- Hangs the swinging arm of a driven wheel under an indoor robot's chassis and sets the wheel's direction.
- Above it: the flat underside of a 5 mm steel plate, which may be drilled and is reached from above.
- Pivot axis: level, across the robot, 50 mm below the plate, for a 10 mm pin.
- Arm: 22 mm wide over its bush flanges, rounded 12 mm about the axis. It swings 6 degrees each way and leaves to the rear.
- Loads from the tyre: 80 N sideways, and moments of 8 N m about the vertical and 8 N m about the direction of travel.
- A caster sweeps a 58 mm radius about a vertical axis 67 mm ahead of the pivot and 50 mm inboard.
- Nothing may hang lower than 65 mm under the plate.
- The wheel must not change its toe in service.
- 4,000 a year, indoors, on floors that are mopped.

The section is the same all along, so I have a channel extruded in 6063-T6 and saw it into 32 mm lengths. At that length the corner nearest the caster clears its sweep by 3 mm.

The cheeks stand 22.6 mm apart, which leaves the arm 0.6 mm of play, and a small bevel at their tips leads it in. They are 5 mm thick. If one cheek takes all 80 N at the pin, 38 mm below the web, it sees 80 × 38 / 133 = 23 MPa. Both pin holes are reamed in one pass so that they line up.

The web is 12 mm thick and takes two M5 threads, 18 mm apart. Screws in clearance holes would let the fork turn, so two 4 mm spring pins at opposite corners fix the toe. They are 28 mm apart, and 8 N m puts about 290 N on each.

The part in CadQuery (millimetres):

```python
"""Pivot fork."""

import cadquery as cq

CHASSIS_Z = 95
ARM_R = 12
PIVOT_Z = 45
PIN_D = 10
FORK_W, FORK_L, FORK_PITCH, FORK_CHEEK, FORK_WEB, FORK_R = 32.6, 32, 18, 5, 12, 2
FORK_PIN, FORK_PINS = (4, 16), [(s * 7, s * 12) for s in (1, -1)]  # two spring pins set each wheel's toe
SIDES = (1, -1)  # right, left


def whole(half):
    """A symmetric outline from its right half."""
    return [*half, *((-x, z) for x, z in reversed(half))]


def fork_section():
    """The extruded channel, as (x, z) under the chassis."""
    half, gap, depth = FORK_W / 2, FORK_W / 2 - FORK_CHEEK, CHASSIS_Z - PIVOT_Z + ARM_R
    return whole([(gap, -FORK_WEB), (gap, 1 - depth), (gap + 1, -depth), (half, -depth), (half, 0)])


pivot = (
    cq.Workplane("YZ", origin=(-FORK_W, 0, PIVOT_Z - CHASSIS_Z))
    .circle(PIN_D / 2)
    .extrude(2 * FORK_W)
)

fork = (
    cq.Workplane("XZ")
    .polyline(fork_section())
    .close()
    .extrude(FORK_L / 2, both=True)
    .faces("|Z")
    .faces(">Z[-2]")
    .edges("|Y")
    .fillet(FORK_R)
    .cut(pivot)
)

result = (
    fork.faces(">Z")
    .workplane(origin=(0, 0, 0))
    .pushPoints([(0, s * FORK_PITCH / 2) for s in SIDES])
    .hole(5, FORK_WEB)
    .pushPoints(FORK_PINS)
    .hole(FORK_PIN[0], FORK_WEB)
)
```
